A rack drawer is pulled out and pushed in by one hand at its front panel. This part is what the hand holds.

- Panel: flat steel, 1.2 mm thick and 43.3 mm high, with two 3.4 mm holes 21.8 mm below its top edge, 47 mm either side of the centre.
- It is held from behind by two M3 x 8 screws, each with a 0.4 mm toothed washer that earths it.
- It may stand at most 32 mm in front of the panel, so that the rack door closes.
- Fingers must fit behind it.
- Pull: 50 N, at any point along it.
- Bare hands touch it daily, in a dry room.
- Quantity: 3,000 a year.

Bare hands would wear paint off, so I use 304 stainless flat bar, bent to a U, drilled, tapped and tumbled, and leave it unpainted. The bar is 5 mm thick and 10 mm high, with edges rounded to 1.5 mm for the fingers.

It stands 27 mm out, which leaves 22 mm behind the grip and 5 mm to the door limit. The two bends have an inside radius of 5 mm, one bar thickness.

The 5 mm is set by the threads: an M3 hole in the end of each leg leaves 1 mm of wall on its thin sides. The holes are 8 mm deep, and the screws reach 6.4 mm into them after washer and panel. Strength is no issue. With 50 N at the middle of the 94 mm span, bending gives about 28 MPa.

CAD program (FreeCAD, mm):

```python
"""Handle."""

import FreeCAD as App
import Part
from FreeCAD import Vector

HANDLE_PITCH, HANDLE_OUT, HANDLE_EDGE, HANDLE_THREAD = 94, 27, 1.5, 8
HANDLE_BAR, HANDLE_R = (5, 10), 7.5

x = HANDLE_PITCH / 2
thick, width = HANDLE_BAR


def block(half, depth, radius):
    """Box behind y = 0, with its two far upright edges rounded."""
    box = Part.makeBox(2 * half, depth, width, Vector(-half, -depth, -width / 2))
    corners = [
        e for e in box.Edges
        if abs(e.CenterOfMass.z) < 1e-6 and abs(e.CenterOfMass.y + depth) < 1e-6
    ]
    return box.makeFillet(radius, corners)


outer = block(x + thick / 2, HANDLE_OUT, HANDLE_R + thick / 2)
inner = block(x - thick / 2, HANDLE_OUT - thick, HANDLE_R - thick / 2)
handle = outer.cut(inner).removeSplitter().Solids[0]

# long edges of the bar, without those of the two end faces
edges = [
    e for e in handle.Edges
    if abs(abs(e.CenterOfMass.z) - width / 2) < 1e-6 and e.CenterOfMass.y < -1e-6
]
handle = handle.makeFillet(HANDLE_EDGE, edges)

# tapped M3
holes = [
    Part.makeCylinder(1.5, HANDLE_THREAD, Vector(px, 0, 0), Vector(0, -1, 0))
    for px in (-x, x)
]

result = handle.cut(holes)
Part.show(result)
```
